Eight pins on the output shaft of a cycloidal gearbox reach through holes in two discs. Each pin needs a roller so that it rolls in the holes instead of rubbing. That makes 16,000 a year.

The pin is 13.96 mm thick, stands out 28 mm, and has a 1.5 mm chamfer at its tip. The holes are 28 mm across, and the discs orbit by 4 mm. Each disc is 12 mm thick, and the pair spans 28 mm. The faces that stop the roller's ends are 28.8 mm apart.

At a start one disc presses with up to 2.5 kN. Play between roller and hole adds to the drive's backlash, but the roller must not jam. When the gearbox is closed the rollers already stand in the holes, held by grease, up to 0.6 mm off the pins' centres, and nobody can see them. Gear oil lubricates.

A 28 mm hole less twice the 4 mm orbit leaves a 20 mm path. The roller is ground to 19.92 mm, which gives 0.04 mm of play each way: enough to run free, and little to add to the backlash.

The bore is 14 mm, 0.04 mm over the pin, for an oil film. Over one disc's width the pin sees 2,500 / (12 x 14) = 15 MPa. A plain bore is enough for that, and there is no room for needles in a 3 mm wall.

One roller, 28 mm long, serves both discs and keeps 0.8 mm of end float. Its bore has 0.8 mm chamfers at both ends. Together with the pin's 1.5 mm they catch a roller that stands 0.6 mm off centre, whichever end is up. The outer edges are broken by 0.4 mm.

It is turned from 100Cr6, through-hardened, and ground inside and out.

The model, in FreeCAD:

```python
"""Output roller."""

import FreeCAD as App
import Part
from FreeCAD import Vector

HOLE_PLAY = 0.04
DISC_T = 12
DISC_GAP = 4
STAGE_L = 2 * DISC_T + DISC_GAP
OUTPUT_PIN_D = 14
OUTPUT_ROLLER_D = 20
ROLLER_LEAD = 0.8


def rims(shape, diameter):
    """The circular edges of the given diameter."""
    return [e for e in shape.Edges if isinstance(e.Curve, Part.Circle) and abs(2 * e.Curve.Radius - diameter) < 1e-4]


def sleeve(bore, outside, length, inner, outer):
    body = Part.makeCylinder(outside / 2, length)
    body = body.cut(Part.makeCylinder(bore / 2, length + 2, Vector(0, 0, -1)))
    body = body.makeChamfer(inner, rims(body, bore))
    return body.makeChamfer(outer, rims(body, outside))


roller = sleeve(OUTPUT_PIN_D, OUTPUT_ROLLER_D - 2 * HOLE_PLAY, STAGE_L, ROLLER_LEAD, 0.4)

result = roller
Part.show(result)
```
